Background: a robot's vacuum gripper picks up closed cartons whose lids are never quite flat: tape, labels, a bulge. The pad is the part that touches them.

- It is glued under a flat plate, 230 × 120 mm with 18 mm corners. The plate has 32 small suction holes, 8 by 4, spaced 26 and 24 mm about its centre.
- The plate's four M4 screws, 156 × 108 mm apart, must be reached with the pad in place.
- Carton: up to 7 kg, 400 × 300 mm or larger. It is lifted with up to 1 g, so the pull is about 140 N.
- Vacuum: 0.4 bar. With only half the pad on the carton it must still hold.
- It must seal over steps of a few millimetres, such as a taped seam.
- A wearing part: 40 a year in new machines, and more as spares.

Half the pad must hold 140 N at 0.4 bar, which takes 35 cm² of open cells, so the whole pad needs at least 70 cm². I give each suction hole its own cell of 20 × 17 mm with 4 mm corners. Thirty-two of them make 104 cm²: about 418 N in all and 209 N half covered.

That is a straight pull, and half cover does not hold a 7 kg carton. With the carton's edge under the pad's middle, the cells pull at best 52 mm in from that edge, while the weight hangs at least 150 mm in. That takes 140 × 150 / 52 = 404 N, so the carton tips and peels off. Other foam doesn't cure it: with the edge along the pad's length, even the plate's whole half, 230 × 60 mm, would pull only 552 N, 30 mm in, where 140 × 150 / 30 = 700 N are needed.

So no carton may be lifted that way. I ask the arm's programmer to set the tool point at the pad's centre, 38 mm off the tool axis, and to take each carton within 30 mm of the middle of its lid. The smallest lid then still reaches 10 mm or more past the pad, and a weight 30 mm off centre takes at most 140 × 85 / 55 = 216 N of the 418 N.

The brief's half cover stays unmet for a 7 kg carton. The lead engineer must choose: accept centred picking in its place, or have a larger plate made.

The walls between cells are 6 and 7 mm, wide enough to seal and to stand up under load. The rim is 9 mm or more, and about 6 mm beside the screw openings. Separate cells mean that a seam or an edge costs only those that it crosses.

The foam is 20 mm thick, so it can sink over tape and bulges and still close round them. It is laser cut from sheet, which suits a wearing part with no tool behind it.

At 220 × 110 mm it stays 5 mm inside the plate's edge. Four 10 mm openings, which run out at the long edges, let a key reach the screws, so plate and pad come off together.

The part in CadQuery (millimetres):

```python
"""Foam pad. The origin lies on the robot's tool axis, and the centre of plate and pad at x = -38. The face at z = 0 meets the carton."""

import cadquery as cq

PAD_L = 230
PAD_W = 120
PAD_R = 18
PAD_SHIFT = -38  # the arm's tool point belongs here too
FOAM_T = 20
FOAM_CELL = (20, 17)

base = cq.Workplane("XY", origin=(PAD_SHIFT, 0, 0))

suction_holes = (
    base.rarray(26, 24, 8, 4)
    .rect(*FOAM_CELL)
    .extrude(FOAM_T)
    .edges("|Z")
    .fillet(4)
)

pad_screws = (
    base.rect(PAD_L - 74, PAD_W - 12, forConstruction=True)
    .vertices()
    .circle(10 / 2)
    .extrude(FOAM_T)
)

foam = (
    base.rect(PAD_L - 10, PAD_W - 10)
    .extrude(FOAM_T)
    .edges("|Z")
    .fillet(PAD_R - 5)
    .cut(suction_holes)
    .cut(pad_screws)  # the plate comes off with its foam
)

result = foam
```
